A thumb-worked catch keeps pruning shears shut in the holster. It sits in a recess of one handle. Datum: the axis of its post, angles from the direction of the jaws, depths below the handle's outer face.

- Post: 6.4 mm at the root, 6.3 mm at the end. It rises from a 9.4 mm boss at depth 8.0.
- A wave washer, 6.8 × 9 mm, presses the part on the boss with 23 N; its inner face lies at depth 3.2.
- Locked, it blocks a steel heel at depth 4 to 8.5, whose face lies 12.8 mm from the axis, square to 25°. Force 77 N.
- Unlocked, it has turned back 30° and clears the heel.
- Two recess walls end the swing. They run 2.5 mm outside lines from the axis at 152° and 182°, and the recess there is 6 mm deep.
- A wet or gloved thumb moves it.
- 100,000 a year, outdoors.

The load is small and the shape is not flat, so the catch is injection moulded in PA6-GF30.

The hub is 4.8 mm thick, which fills the space between boss and wave washer, and its 6.6 mm bore turns freely on the post. The nose is 4 mm wide and 12.5 mm long, which with its draft leaves 0.2 to 0.3 mm to slip behind the heel. The heel pushes along the nose, 0.3 to 1.2 mm beside the post's axis, on the side that turns the catch further into lock, against the recess wall, so it can't turn the catch out. The nose's rounded corners leave a flat of about 0.9 × 4 mm, where 77 N averages 21 MPa once the drafted end has bedded in.

On the other side a 5 mm wide arm meets the recess walls at each end of the 30° swing. It is 2.5 mm thick, to clear the shallow floor by 0.3 mm.

The button stands 3 mm out of the handle and carries two ridges across the thumb's push. With friction of 0.2 on both faces of the hub, it moves with about 3 N once a squeeze frees the nose.

The part in OpenSCAD (millimetres):

```openscad
/*
Catch. Hub and nose, a thin arm, and the thumb button that stands out of the handle's outer face.

The origin is on the post's axis, 3.2 mm below that face, and z points into the handle. Drawn unlocked.
*/

$fn = 96;

DRAFT = 1.5;
CATCH_Z = 3.2;
CATCH_T = 4.8;
CATCH_HUB_R = 5.3;
CATCH_BORE = 6.6;
NOSE_ANGLE = -5;
NOSE_L = 12.5;
NOSE_W = 4;
ARM_ANGLE = 152;
ARM_L = 9.5;
ARM_T = 2.5;
PAD_FROM = 5.5;
PAD_TO = 18;
PAD_W = 5;
PAD_PROUD = 3;      // the button stands so far out of the handle's face
RIDGE_R = 0.5;      // two ridges, square to the thumb's push
RIDGE_PITCH = 1.8;
RIDGE_L = 7;

pad_h = CATCH_Z + PAD_PROUD;
pad_draft = 1;
pad_edge_r = 0.7;

// Hub and nose, blended by a radius of 1.5, widening downward by the draft
blend = 1.5;
blend_y = NOSE_W / 2 + blend;
blend_x = sqrt(pow(CATCH_HUB_R + blend, 2) - pow(blend_y, 2));
blend_angle = atan2(blend_y, blend_x);

function arc(c, r, from, to) =
    let (n = ceil($fn * abs(to - from) / 360))
    [for (i = [0 : n])
        let (a = from + (to - from) * i / n)
        c + r * [cos(a), sin(a)]];

// Outline of hub and nose, grown by d
function lever_outline(d) =
    let (hub = arc([0, 0], CATCH_HUB_R + d, blend_angle, 360 - blend_angle))
    concat(
        arc([NOSE_L - 2.3, -NOSE_W / 2 + 2.3], 2.3 + d, -90, 0),
        arc([NOSE_L - 0.8, NOSE_W / 2 - 0.8], 0.8 + d, 0, 90),
        arc([blend_x, blend_y], blend - d, 270, 180 + blend_angle),
        [for (i = [1 : len(hub) - 2]) hub[i]],  // its ends belong to the blends
        arc([blend_x, -blend_y], blend - d, 180 - blend_angle, 90)
    );

module lever() {
    bottom = lever_outline(CATCH_T * tan(DRAFT));
    top = lever_outline(0);
    n = len(top);

    // Both end faces fan out from the post's axis
    rotate(NOSE_ANGLE)
        polyhedron(
            points = concat(
                [for (p = bottom) [p[0], p[1], 0]],
                [for (p = top) [p[0], p[1], CATCH_T]],
                [[0, 0, 0], [0, 0, CATCH_T]]
            ),
            faces = [
                for (i = [0 : n - 1])
                    let (j = (i + 1) % n)
                    for (face = [
                        [2 * n, i, j],
                        [2 * n + 1, n + j, n + i],
                        [i, n + i, n + j],
                        [i, n + j, j]
                    ])
                        face
            ]
        );
}

// One corner of the button: drafted, with a rounded lower edge
module pad_corner(r) {
    inset = pad_h * tan(pad_draft) + pad_edge_r * tan(45 - pad_draft / 2);

    rotate_extrude()
        polygon(concat(
            [[0, -pad_h], [0, 0], [r, 0]],
            arc([r - inset, -pad_h + pad_edge_r], pad_edge_r, -pad_draft, -90)
        ));
}

module pad() {
    hull()
        for (side = [1, -1]) {
            translate([PAD_FROM + 1, side * (PAD_W / 2 - 1), 0])
                pad_corner(1);
            translate([PAD_TO - 2.3, side * (PAD_W / 2 - 2.3), 0])
                pad_corner(2.3);
        }
}

module ridges() {
    for (side = [1, -1])
        translate([(PAD_FROM + PAD_TO) / 2, side * RIDGE_PITCH / 2, -pad_h])
            rotate([0, 90, 0])
                cylinder(r = RIDGE_R, h = RIDGE_L, center = true);
}

// Arm, button and ridges, drawn along x and then turned
module arm() {
    rotate(ARM_ANGLE) {
        linear_extrude(ARM_T)
            offset(r = 1) offset(delta = -1)
                translate([0, -PAD_W / 2])
                    square([ARM_L, PAD_W]);
        pad();
        ridges();
    }
}

difference() {
    union() {
        lever();
        arm();
    }
    // bore
    cylinder(d = CATCH_BORE, h = 4 * CATCH_T, center = true);
}
```
